A knee damper stores its displaced oil under a sprung piston in a small can. The can needs a removable cap.

Heights are from the can's mouth.

- Can: 22 mm outside, with an M20 × 1 internal thread 7 mm deep.
- Piston: 17.9 mm in diameter. The cap must stop its upper rim 6 mm below the mouth.
- Spring: 14.5 mm outside, 55 mm free, 1.9 N/mm. Its lower end rests on the piston, 34.6 mm below the mouth in the normal position, where it should press with about 29 N. At the piston's upper stop it presses with about 70 N.
- Air above the piston must breathe through a bought stick-on membrane, 8 mm in diameter.
- During oil filling, an M3 threaded rod passes through the centre to pull the piston up.
- Damp air outside; 3,000 a year.

For 29 N the spring must be 39.6 mm long, so its upper end belongs 5 mm above the can's mouth. That makes the cap a small hat: a threaded skirt below the mouth and a hollow crown above.

The bore is 15 mm, which guides the 14.5 mm spring. The skirt runs 6 mm down, and its end face is the piston's stop, so no separate ring is needed. At the thread's undercut the wall is still 1.8 mm, ample for 70 N.

A 3.4 mm hole through the 1.5 mm roof passes the M3 filling rod and later serves as the vent. The top is flat round it so that the membrane sticks all round. The M20 thread is set in locking compound, so that neither air nor water gets past the membrane there.

The cap is turned from 7075 and anodised against damp. It is no wider than the can. Two milled flats, 19 mm apart and 4 mm high, take a spanner.

CAD program (CadQuery, mm):

```python
"""Compensator cap, crown up. The can's mouth is at Z = 72.5 (CAN_TOP), not at 0."""

import cadquery as cq

SIDES = (-1, 1)
CAN_D = 22
CAN_TOP = 72.5
RESERVE_ROOF = 77.5
THREAD_D, THREAD_LOW, THREAD_HIGH = 20, CAN_TOP - 6, CAN_TOP - 1.5
VENT_Z, VENT_D, CAP_FLATS, CAP_FLATS_H = RESERVE_ROOF + 1.5, 3.4, 19, 4
OUTSIDE = [(18.8, THREAD_LOW), (THREAD_D, THREAD_LOW + 0.6), (THREAD_D, THREAD_HIGH), (18.6, THREAD_HIGH), (18.6, CAN_TOP),
           (CAN_D, CAN_TOP), (CAN_D, VENT_Z - 0.6), (CAN_D - 1.2, VENT_Z)]
INSIDE = [(15, THREAD_LOW), (15, RESERVE_ROOF), (VENT_D, RESERVE_ROOF), (VENT_D, VENT_Z)]

flats = (
    cq.Workplane("XY", origin=(0, 0, VENT_Z - CAP_FLATS_H))
    .pushPoints([(0, s * (CAP_FLATS + CAN_D) / 2) for s in SIDES])
    .rect(2 * CAN_D, CAN_D)
    .extrude(CAP_FLATS_H)
)
cap = (
    cq.Workplane("XZ")
    .polyline([(d / 2, z) for d, z in OUTSIDE + INSIDE[::-1]])
    .close()
    .revolve(360, (0, 0, 0), (0, 1, 0))
    .cut(flats)
)

result = cap
```
